Wanted: the front wall of a drive box that also carries a gearmotor driving a pinion on a fixed vertical rack. Datum: mast centre line, at mid-height of the carriage's cross arm; x to the right, z up.
- Gearbox behind the wall: axis x -77.7, z 8; pilot 40 mm, four M5 threads on a 52 mm circle.
- Rack pitch line: x -30. Tooth force, vertical: up to 500 N from the motor, 630 N from its brake.
- In front, four pillars with M8 screws at x -190 and -150, z -28 and 32. The pinion's mesh must be adjustable here.
- Pinion guard: two M4 screws at x -139, z -6 and 10.
- A sensor cable of 3 mm passes at x -207, z 12.
- The box's floor lies at z -42 and its lid at 46.5. Each has M4 screws at x -200 and -115. Side walls: x -216.5 and -45.
- 50 a year.

The pilot must be round and square to the face, or the pinion runs skewed on the rack. So the wall is milled from 6061 plate and the pilot bored to 40.03 mm.

The box fixes the outline: 170 mm wide and 88.5 mm high, just inside the line of the side walls. At 10 mm thick the edges take M4 threads for floor and lid, 10 mm deep.

The tooth force acts 120 mm from the nearer pair of pillars, so with the brake's 630 N it makes 76 N m in the plate's plane. Across the two holes there, that makes about 8 MPa.

The pillar holes are 9 mm for M8 screws. This play of half a millimetre each way sets the mesh; friction then holds it.

The guard's two M4 threads and a 6.5 mm cable hole complete it.

CAD program (build123d, mm):

```python
"""Motor plate. x and z run from the brief's datum; y runs forward from the rear face, which the gearbox sits on."""

import math
from build123d import *

Y = Vector(0, 1, 0)
Z = Vector(0, 0, 1)
PITCH = {3: 0.5, 4: 0.7, 5: 0.8, 6: 1, 8: 1.25, 10: 1.5, 20: 2.5}
TAP_DRILL = {3: 2.5, 4: 3.3, 5: 4.2, 6: 5, 8: 6.8, 10: 8.5, 20: 17.5}
CLEAR = {3: 3.4, 4: 4.5, 5: 5.5, 6: 6.6, 8: 9, 10: 11}
LEAD_IN = 0.5
GEARBOX_PILOT = 40
GEARBOX_PCD = 52
RACK_PITCH = 5
RACK_X = -30
TOP_LEAD = (-207, 12)
SCAN_TEETH = 60
SCAN_MODULE = RACK_PITCH / math.pi
PINION = (RACK_X - SCAN_TEETH * SCAN_MODULE / 2, 8)
MOTOR_PLATE_X, MOTOR_PLATE_Y = (-216, -46), (-19, -9)
SPACERS = [(x, z) for x in (-190, -150) for z in (-28, 32)]  # the play of their screws sets the pinion's mesh
SHROUD_SCREWS = [(-139, z) for z in (-6, 10)]
BOX_Z = (-44, 48)
TRAY = 2
BOX_COVER = 1.5
BOX_EDGE_SCREWS = (-200, -115)


def on_y(y, spots):
    return [Vector(x, y, z) for x, z in spots]


def ring(pcd, count, start, centre=(0, 0)):
    turns = [math.radians(start + 360 * i / count) for i in range(count)]
    return [(centre[0] + pcd / 2 * math.cos(a), centre[1] + pcd / 2 * math.sin(a)) for a in turns]


def facing(origin, way, across=None):
    """A place at origin whose z points along way."""
    return Plane(origin=Vector(origin), x_dir=across, z_dir=way).location


def block(xs, ys, zs, mode=Mode.ADD):
    with Locations((min(xs), min(ys), min(zs))):
        Box(max(xs) - min(xs), max(ys) - min(ys), max(zs) - min(zs), align=Align.MIN, mode=mode)


def pegs(spots, way, d, length, mode=Mode.ADD):
    with Locations(*[facing(spot, way) for spot in spots]):
        Cylinder(d / 2, length, align=(Align.CENTER, Align.CENTER, Align.MIN), mode=mode)


def holes(spots, way, d, depth):
    pegs(spots, way, d, depth, Mode.SUBTRACT)


def funnels(spots, way, mouth, d):
    with Locations(*[facing(spot, way) for spot in spots]):
        Cone(mouth / 2, d / 2, (mouth - d) / 2, align=(Align.CENTER, Align.CENTER, Align.MIN), mode=Mode.SUBTRACT)


def seats(spots, way, d, depth):
    """Reamed or bored holes with their lead-in."""
    holes(spots, way, d, depth)
    funnels(spots, way, d + 2 * LEAD_IN, d)


def tapped(spots, way, thread, depth):
    """Blind threads, drilled three pitches deeper."""
    holes(spots, way, TAP_DRILL[thread], depth + 3 * PITCH[thread])
    holes(spots, way, thread, depth)


thick = MOTOR_PLATE_Y[1] - MOTOR_PLATE_Y[0]
low, high = BOX_Z[0] + TRAY, BOX_Z[1] - BOX_COVER
with BuildPart() as plate:
    block(MOTOR_PLATE_X, (0, thick), (low, high))
    seats(on_y(0, [PINION]), Y, GEARBOX_PILOT + 0.03, thick)
    holes(on_y(0, ring(GEARBOX_PCD, 4, 45, PINION)), Y, CLEAR[5], thick)
    holes(on_y(0, SPACERS), Y, CLEAR[8], thick)
    holes(on_y(0, SHROUD_SCREWS), Y, 4, thick)
    seats(on_y(0, [TOP_LEAD]), Y, 6.5, thick)
    tapped([(x, thick / 2, low) for x in BOX_EDGE_SCREWS], Z, 4, 10)
    tapped([(x, thick / 2, high) for x in BOX_EDGE_SCREWS], -Z, 4, 10)

result = plate.part
```
